Each of a drone's four small motors stands upright, pushed up against a shoulder by hand in assembly, through a plastic ring, 2.4 mm high and bored 7.92 mm, that grips its 8 mm can. Something below should keep it there and take up the tolerances.

Measure from the centre of the motor's lower end. That end is flat, 7.6 mm in diameter. Two 0.6 mm leads come out of it, 1.6 mm to one side of centre and 0.7 mm either way. A fixed pedestal, 4 x 4 mm with 1 mm corners, stands 1.35 mm below, its middle 1.5 mm from centre on the side away from the leads.

The motor weighs 3.5 g and gives off about 1 W in flight. Its lower cover, with the pedestal, is screwed on from below. 1,200,000 a year.

At four to a drone this has to be cheap: a foam pad, die-cut from sheet with adhesive on one face, which sticks to the pedestal before the cover goes on.

The plan follows the pedestal, 4 x 4 mm with 1 mm corners. It stays inside the motor's end and 0.8 mm clear of the leads.

The thickness is the real choice. At 2.0 mm the pad is squeezed by 0.65 mm, about a third. That leaves it pressing even if the gap grows by a few tenths. The motor's weight is 0.034 N; foam that pushes back with 10 kPa over 15 mm² gives 0.15 N, over four times as much. A hard landing is beyond the pad: at 100 g the motor pushes down with 3.4 N. The ring has to hold it then, and its grip after many warm flights is worth a test. The motor's warmth makes the foam's lasting set worth a test.

The part in FreeCAD (millimetres):

```python
"""Motor cushion, drawn before it is squeezed. z points up; the origin is the middle of the sticky underside,
1.35 below the motor's lower end and 1.5 from its centre, away from the leads."""

import FreeCAD as App
import Part
from FreeCAD import Vector

CUSHION = (4.0, 4.0, 2.0)
PAD_CORNER_R = 1.0

size = CUSHION

pad = Part.makeBox(size[0], size[1], size[2], Vector(-size[0] / 2, -size[1] / 2, 0))
upright = [e for e in pad.Edges if abs(e.CenterOfMass.z - size[2] / 2) < 1e-6]
pad = pad.makeFillet(PAD_CORNER_R, upright)

result = pad
Part.show(result)
```
